- One of a pair of side plates that hold an 850 g seam camera beside a welding torch. One shape for both sides: 120 a year.
- Coordinates from the tool flange's centre: z along the torch, y across it; the camera is on the negative side.
- The bracket's side face carries two M4 threads at (y, z) = (-20, 42) and (-102, 42). It ends at z 54.
- The camera has two M5 threads in each side, at (-109.4, 143.4) and (-100.7, 178.3). They set its lean of 14° toward the weld.
- Both faces lie in the same plane, 72 mm from the middle.
- Hot spatter, arc heat and quick wrist moves.
- The pair counts toward a tool limit of 6 kg, so keep it light.

Since bracket and camera share a plane, a flat plate joins them and no bend can spoil the camera's angle. The laser places all four holes in one cut, and their positions set the 14° lean to within about 1.1°. The rest is play: each screw has 0.25 mm all round, which allows 0.8° over the camera's 36 mm and 0.35° over the bracket's 82 mm. So the camera is calibrated to the torch once its screws are tight, and again whenever they have been loosened. The same plate serves the other side as it is.

I use 3 mm stainless steel 304. It needs no coating that spatter would burn off, and it is stiff enough over the 100 mm or so between the two pairs of screws.

The foot is 114 mm wide, to spread the bracket's screws 82 mm apart. Above it the edge slants back to the camera's narrow pair of holes, and a three-cornered window takes out metal between them. Both save weight where the wrist feels it most. Holes are 4.5 mm for the bracket and 5.5 for the camera, and the corners are rounded.

CAD program (CadQuery, mm):

```python
"""Camera cheek. y and z run from the tool flange's centre; x runs from the plate's own face, not from the tool's middle."""

import cadquery as cq

CLEAR = {3: 3.4, 4: 4.5, 5: 5.5, 6: 6.6, 8: 9, 10: 11, 12: 13.5, 16: 17.5}

CHEEK_THICK = 3
CAMERA = cq.Location((0, -92, 172), (1, 0, 0), -14)
CAMERA_CHEEK_SCREWS = [(-20, 42), (-102, 42)]
CAMERA_SCREWS = [(CAMERA * cq.Location((0, y, z))).toTuple()[0][1:] for y, z in ((-10, -32), (-10, 4))]

y, z = CAMERA_SCREWS[1]
cheek = (
    cq.Workplane("YZ")
    .polyline([(-4, 30), (-4, 72), (y + 10, z + 14), (-118, z + 14), (-118, 30)])
    .close()
    .extrude(CHEEK_THICK)
    .edges("|X and (not <Z)")
    .fillet(6)
    .edges("|X and <Z")
    .fillet(4)
)

camera_holes = cq.Workplane("YZ").pushPoints(CAMERA_SCREWS).circle(CLEAR[5] / 2).extrude(CHEEK_THICK)
cheek_holes = cq.Workplane("YZ").pushPoints(CAMERA_CHEEK_SCREWS).circle(CLEAR[4] / 2).extrude(CHEEK_THICK)
window = (
    cq.Workplane("YZ")
    .polyline([(-56, 72), (-104, 60), (-104, 108)])
    .close()
    .extrude(CHEEK_THICK)
    .edges("|X")
    .fillet(3)
)

result = cheek.cut(camera_holes).cut(cheek_holes).cut(window)
```
